- Job: raise a drone's battery socket so that fingers reach its plug.
- Datum: the socket's axis on the battery tray's top face; x toward the outside of the body.
- Socket: flange 15 x 49 mm; below it a body of 15 x 32 mm reaches 10 mm down, with two thick leads under it. Two M2.5x25 screws at y = ±21 pass the 2.5 mm flange and end in nuts under the 2 mm tray.
- Plug: its grip spans from 10 to 24 mm above the flange's seat. The bay's rim is 46 mm above the tray; the grip's top should be within 5 mm of it, but below.
- Tray: a cut-out for the leads, 32.4 mm wide, open to the edge at x = 10.
- Room: a battery fence at x = -8.
- Load: plugging by hand; allow 100 N up or down.
- 120 a year.

Height comes first. At 18 mm the plug's grip lies 28 to 42 mm above the tray, so its top is 4 mm under the rim. The screws then pass 2.5 + 18 + 2 = 22.5 mm and have 2.5 mm left for the nuts.

In plan the stand is a C, 49 mm long like the flange. Two blocks, 8.3 mm wide, stand under the flange's ends and take the screws, so pushing the plug in only compresses them: 100 N gives less than 1 MPa. Between them 32.4 mm is free for the socket's body and leads.

A web 2.8 mm thick joins the blocks on the outer side. It stands across the mouth of the tray's cut-out, so the leads can't slip out there. The inner side stays open and ends 7.5 mm from the axis, 0.5 mm short of the fence.

The shape is the same at every height and prints flat in PA12 powder; the nylon also insulates round the battery's poles.

The part in OpenSCAD (millimetres):

```openscad
// Socket stand. Raises the battery's socket, whose screws pass it; its web closes the tray's notch.
// Drawn half a turn about z from its place on the tray: the web, here at -x, goes to the outside of the body

$fn = 96;

PLUG_BODY = [15, 32];
PLUG_SCREWS = 42;
PLUG_FLANGE = [49, 2.5];
STAND_H = 18;  // the stand brings the plug's grip up to the rim
STAND_WEB = 3;

module rounded_rectangle(size, r) {
    offset(r = r)
        square([size[0] - 2 * r, size[1] - 2 * r], center = true);
}

linear_extrude(height = STAND_H)
    difference() {
        translate([-STAND_WEB / 2, 0])
            rounded_rectangle([PLUG_BODY[0] + STAND_WEB, PLUG_FLANGE[0]], 3);
        translate([PLUG_BODY[0] / 2, 0])
            rounded_rectangle([2 * PLUG_BODY[0] + 0.4, PLUG_BODY[1] + 0.4], 2);
        for (y = [-PLUG_SCREWS / 2, PLUG_SCREWS / 2])
            translate([0, y])
                circle(r = 1.45);
    }
```
